- Room air rises behind a stove, between its back and a sheet shield. This part turns the air forward over the hot top, away from the house wall.
- Datum: the shield's outer (rear) face, and its upper edge.
- The shield is 1 mm sheet, 582 mm wide. It has four 3.6 mm pilot holes in a row 13 mm below its upper edge, at a pitch of 161 mm, for 4.8 mm tapping screws.
- The stove's top plate ends 30 mm in front of the datum face, and its surface is 8 mm above the shield's edge.
- A flue collar begins 126 mm in front of the datum face.
- Height limit: 160 mm above the shield's edge.
- Only its own weight to carry; hot air on one side. 2,000 a year.

To turn the air, the part must reach forward past the 29 mm slot it rises through. I use one 1 mm steel sheet as wide as the shield, laser cut, bent once and painted.

The lower leg is 38 mm high. It laps the shield's outer face by 25 mm and has four 5.5 mm holes, 12 mm above its edge, for the tapping screws. Above the knee the sheet leans forward, 46 mm over a rise of 56. Its edge then stands about 15 mm over the top plate, so air from the slot meets the slope and leaves toward the room. It stays 80 mm clear of the flue collar.

The part ends 69 mm above the shield, well inside the height limit. The bend stiffens the long sheet, and the two exposed upper corners are rounded to 5 mm.

The part in CadQuery (millimetres):

```python
"""Heat deflector. y runs back from the shield's outer face, z up from the part's lower edge, 25 mm below the shield's upper edge.
DEFLECTOR_Z, DEFLECTOR_KNEE, DEFLECTOR_TOP and DEFLECTOR_SCREW_Z are heights above the ground."""

import math
import cadquery as cq

T_TRIM = 1
BEND_RATIO = 1.25  # inside radius of every bend, in thicknesses
TAPPING_CLEAR = 5.5
SHIELD_W = 582
DEFLECTOR_Z, DEFLECTOR_KNEE, DEFLECTOR_TOP, DEFLECTOR_REACH = 814, 852, 908, 46
DEFLECTOR_SCREWS, DEFLECTOR_SCREW_Z, DEFLECTOR_SCREW_PITCH = 4, 826, 161


def outer_r(t):
    return (BEND_RATIO + 1) * t


knee = DEFLECTOR_KNEE - DEFLECTOR_Z
top = DEFLECTOR_TOP - DEFLECTOR_Z
lean = math.atan2(DEFLECTOR_REACH, top - knee)  # of the upper leg, from vertical
inner_knee = knee - T_TRIM * math.tan(lean / 2)

deflector = (
    cq.Workplane("YZ")
    .polyline([
        (T_TRIM, 0),
        (T_TRIM, knee),
        (T_TRIM - DEFLECTOR_REACH, top),
        (T_TRIM - DEFLECTOR_REACH - T_TRIM * math.cos(lean), top - T_TRIM * math.sin(lean)),
        (0, inner_knee),
        (0, 0),
    ])
    .close()
    .extrude(SHIELD_W / 2, both=True)
)

# The bend
deflector = deflector.edges(cq.selectors.NearestToPointSelector((0, T_TRIM, knee))).fillet(outer_r(T_TRIM))
deflector = deflector.edges(cq.selectors.NearestToPointSelector((0, 0, inner_knee))).fillet(BEND_RATIO * T_TRIM)

# The top corners
deflector = deflector.edges("<X or >X").edges(">Z").fillet(5)

# The screw holes
deflector = (
    deflector
    .copyWorkplane(cq.Workplane("XZ", origin=(0, 0, DEFLECTOR_SCREW_Z - DEFLECTOR_Z)))
    .rarray(DEFLECTOR_SCREW_PITCH, 1, DEFLECTOR_SCREWS, 1)
    .hole(TAPPING_CLEAR)
)

result = deflector
```
